Half of a pool robot's brush is a soft cover on a turning core, whose axis runs 43 mm above the pool's floor. The core is 125.5 mm long and tapers from 64 to 61.6 mm across. At its narrow end two opposite grooves, 22 mm long, can carry torque; they are centred 31.7 mm from the axis, and their radius grows from 2 to 2.5 mm toward the core's end. There is free room to a radius of 48 mm, 7 mm past the wide end and 9 mm past the narrow one. It turns at 100 rpm, and a jam can put 1 N m on it. It must sweep sand and leaves backwards but press on the floor with less than 1 N, because the robot weighs almost nothing under water. It is replaced when worn. 40,000 a year, for chlorinated water.

A light touch on the floor rules out a solid rubber roller. I use a thin tube with twelve straight blades, moulded in one piece of TPE. The blades are 9 mm high and taper from 1.2 to 0.6 mm. They are moulded to a radius of 43.3 mm, and the stretch over the core moves them out to about 43.9 mm, so they overlap the floor by 0.9 mm, wipe it and bend. I expect about half a newton per blade, still to be measured.

The bore is 2.2% smaller than the core, so the sleeve grips by its stretch and can still be pulled off. Two ribs fill the core's grooves; a jam puts 1,000 / 31 / 2 = 16 N on each. A lip at the narrow end meets the core's end face and sets how far the sleeve is pushed on.

It is 131 mm long, to sweep as wide as it can. The blades are cut back by 4 mm at both ends.

CAD program (CadQuery, mm):

```python
"""Brush sleeve. Z is the core's axis, measured from the robot's middle: the core's wide end lies at z = 11.5, its narrow end at 137."""

import math
import cadquery as cq

BRUSH_R = 43

STRETCH = 0.978
SLEEVE_Z, SLEEVE_R, FINS, FIN_R = (8, 139), 34.4, 12, BRUSH_R + 0.3
FIN_T = (1.2, 0.6)  # at root and tip: half a newton bends a fin on the floor, so the tyres keep their load
CORE_Z, CORE_R = (11.5, 137), (32, 30.8)


def core_key(size, y):
    height = 22
    top = size + height * math.tan(math.radians(1.2))
    return cq.Workplane(obj=cq.Solid.makeCone(size, top, height, cq.Vector(0, y, CORE_Z[1] - height)))


z0, z1 = SLEEVE_Z
root, edge = (t / 2 for t in FIN_T)


def fin_section(z, tip):
    points = [(SLEEVE_R - 0.6, -root, z), (tip, -edge, z), (tip, edge, z), (SLEEVE_R - 0.6, root, z)]
    return cq.Wire.makePolygon([cq.Vector(*p) for p in points], close=True)


sleeve = (
    cq.Workplane("XZ")
    .polyline([
        (CORE_R[0], z0),
        (SLEEVE_R - 0.4, z0),
        (SLEEVE_R + 0.2, (z0 + z1) / 2),
        (SLEEVE_R - 0.4, z1),
        (CORE_R[1] - 2.5, z1),
        (CORE_R[1] - 2.5, CORE_Z[1]),
        (CORE_R[1] * STRETCH, CORE_Z[1]),
        (CORE_R[0] * STRETCH, CORE_Z[0] + 1),
    ])
    .close()
    .revolve(360, (0, 0, 0), (0, 1, 0))
)

fin = cq.Workplane(obj=cq.Solid.makeLoft(
    [fin_section(z0, FIN_R - 4), fin_section(z0 + 4, FIN_R), fin_section(z1 - 4, FIN_R), fin_section(z1, FIN_R - 4)],
    True,
))
for k in range(FINS):
    sleeve = sleeve.union(fin.rotate((0, 0, 0), (0, 0, 1), 360 * k / FINS))

key_r = CORE_R[1] * STRETCH + 0.9
for y in (key_r, -key_r):
    sleeve = sleeve.union(core_key(1.9, y))

result = sleeve
```
